- Job: hold the inner end of a fixed axle that carries the driving sprocket of a small tracked tug. The hull's side wall holds the same axle 68 mm further outboard.
- Axle: 30 mm diameter, horizontal, never turned or removed. Its axis is the datum. It ends 79 mm inboard of the side wall's outer face.
- Floor: steel plate 6 mm thick, its top 56 mm below the axis.
- Above: a shelf, its underside 34 mm over the axis.
- Load at the axle: up to 8 kN along the hull and 2.5 kN vertically, in the worst case of a track packed with sand.
- Inside the hull: damp, some salt.
- The post must find its own place on the floor before it is fixed.
- 80 a year.

The large force runs along the hull, so the post is a flat plate standing in that direction. It is laser-cut from 6 mm S355 and welded in.

It is 50 mm wide. At the floor, 8,000 N × 56 mm bends a section of 6 × 50² / 6 = 2,500 mm³, which gives 179 MPa against a yield of 355. The vertical load adds under 10 MPa.

A 30 mm wide tenon, 6 mm deep, drops through the floor plate. It places the post without a jig and is welded from below. That weld alone would leave the bending to 6 × 30² / 6 = 900 mm³, at 498 MPa, which is over yield. So the post is also welded to the top of the floor, along both faces over the full 50 mm, with fillets of 4 mm throat: 2 × 4 × 50² / 6 = 3,333 mm³, or 134 MPa. The axle's hole is 30.3 mm, enough play to slide the bar in for welding.

The plate ends 25 mm above the axis, which leaves 9 mm to the shelf. Its top corners are rounded to 15 mm.

The model, in CadQuery:

```python
"""Sprocket post, drawn lying flat: the axle's axis is z, x runs along the hull and y points up."""

import cadquery as cq

WELD_PLAY = 0.3  # of a cut hole round a bar that is welded in
TENON_L = 30
BELLY_Z = 68
FLOOR_T = 6
FLOOR_Z = BELLY_Z + FLOOR_T
POST_W = 50
POST_T = 6
POST_TOP = 25
BAND_T = 15
LUG_H = 20
RUN_Z = LUG_H + BAND_T  # the face that the wheels roll on
SPROCKET_R = 95
SPROCKET_Z = RUN_Z + SPROCKET_R
SPROCKET_AXLE_D = 30
height = SPROCKET_Z - FLOOR_Z
d = SPROCKET_AXLE_D

tenon = cq.Workplane("XY").moveTo(0, -height).rect(TENON_L, 2 * FLOOR_T).extrude(POST_T)
axle_hole = cq.Workplane("XY").circle((d + WELD_PLAY) / 2).extrude(POST_T)

post = (
    cq.Workplane("XY")
    .moveTo(0, (POST_TOP - height) / 2)
    .rect(POST_W, height + POST_TOP)
    .extrude(POST_T)
    .edges("|Z and >Y")
    .fillet(15)
    .union(tenon)
    .cut(axle_hole)
)

result = post
```
